A battery cabinet is closed at each side by two panels that meet at mid-height; design one that fits above or below, left or right, and that one person can take off. It covers 824 mm of depth and 971 mm from the seam to the cabinet's end, and since cabinets stand side by side, nothing may project past the outer plane, 13 mm outside the posts. At the seam the 2 mm posts have slots 20 mm long and 5 mm high, centred 30.5 and 802.5 mm behind the front and shared with the other panel; 822 mm from the seam stand M5 threaded bosses, 8 mm high, at 36 and 788 mm. The panel must be earthed through its fixings, and 1,800 are needed a year.

Two hooks and two screws are enough, and leave one person only the far end to fasten. The panel is 1 mm DC01 steel with 12.5 mm flanges all round, about 6.5 kg, and its edges stop 0.5 mm off the posts.

Each hook is cut from the seam flange: an 8 mm neck with an 18 mm head. The head enters the 20 mm slot, and sliding the panel 4.5 mm forward takes it 3.5 mm behind the slot's edge. Two panels' 1 mm hooks fit in the same 5 mm height.

The screws sit in dimples 4 mm deep. With the 1 mm sheet, these land on the 8 mm bosses, and a button head on a toothed washer, 3.35 mm together, stays below the surface. The washers bite for earthing, at points masked from the white powder coat. The layout is symmetrical front to back, so the same panel turns to fit every place. A turret punch cuts the outline and forms the dimples before folding.

CAD program (OpenSCAD, mm):

```openscad
/*
Side panel. Two screws, sunk in dimples, hold one end; two hooks on the flange at the seam hold the other.

The origin is in the middle of the outer face; x runs along the cabinet's depth, y toward the seam and z outward.
*/

$fn = 96;

WIDTH = 700;
DEPTH = 824;
HEIGHT = 1970;
UNDERSIDE = 28;
FRAME_T = 2;
THIN_T = 1;
POST_X = 337;
PANEL_HOLE = 7;
PANEL_DEPTH = 12.5;
DIMPLE = [14, 4];
PANEL_H = (HEIGHT - UNDERSIDE - 1) / 2;
PANEL_SCREW = [36, 822];  // from the front or back, and from the seam
HOOK_Y = 26;
HOOK_NECK = 8;
HOOK_BARB = 5;
SIDES = [-1, 1];
eps = 0.01;

// A rectangle on y = 0 with its two upper corners rounded.
module arch(w, h, r) {
    hull() {
        translate([-w / 2, 0]) square([w, h - r]);
        for (s = SIDES) translate([s * (w / 2 - r), h - r]) circle(r);
    }
}

// A sheet under z = 0, along y, with two flanges bent down with an inner radius of one thickness.
module channel(w, length, h, t) {
    translate([0, 0, -h])
        rotate([90, 0, 0])
            linear_extrude(length, center = true)
                difference() {
                    arch(w, h, 2 * t);
                    translate([0, -eps]) arch(w - 2 * t, h - t + eps, t);
                }
}

// A sheet under z = 0 with four flanges bent down, and open corners.
module pan(w, length, h, t) {
    channel(w, length - 5 * t, h, t);
    rotate([0, 0, 90]) channel(length, w - 5 * t, h, t);
}

PANEL_HOLES = [for (s = SIDES) [s * (DEPTH / 2 - PANEL_SCREW[0]), (PANEL_H + 1) / 2 - PANEL_SCREW[1]]];

y = PANEL_H / 2;
neck = WIDTH / 2 - POST_X + FRAME_T + 1;

// A neck below the flange, with a wider barb at its end.
module hook() {
    rotate([90, 0, 0])
        linear_extrude(THIN_T) {
            translate([-HOOK_NECK / 2, -neck - 5])
                square([HOOK_NECK, neck + 5 - PANEL_DEPTH + eps]);
            translate([-HOOK_NECK / 2 - HOOK_BARB, -neck - 5])
                square([HOOK_NECK + 2 * HOOK_BARB, 5]);
        }
}

// A cone that widens upward to z = 0, and just past it.
module dimple() {
    d = DIMPLE[0];
    h = DIMPLE[1];
    translate([0, 0, -h])
        cylinder(h = h + eps, r1 = d / 2, r2 = d / 2 + h + eps);
}

difference() {
    union() {
        pan(DEPTH, PANEL_H, PANEL_DEPTH, THIN_T);
        for (s = SIDES) translate([s * (DEPTH / 2 - HOOK_Y), y, 0]) hook();
        for (hole = PANEL_HOLES) translate([hole[0], hole[1], -THIN_T]) dimple();
    }
    for (hole = PANEL_HOLES) translate([hole[0], hole[1], 0]) {
        dimple();
        translate([0, 0, -PANEL_DEPTH]) cylinder(h = PANEL_DEPTH + eps, d = PANEL_HOLE);
    }
}
```
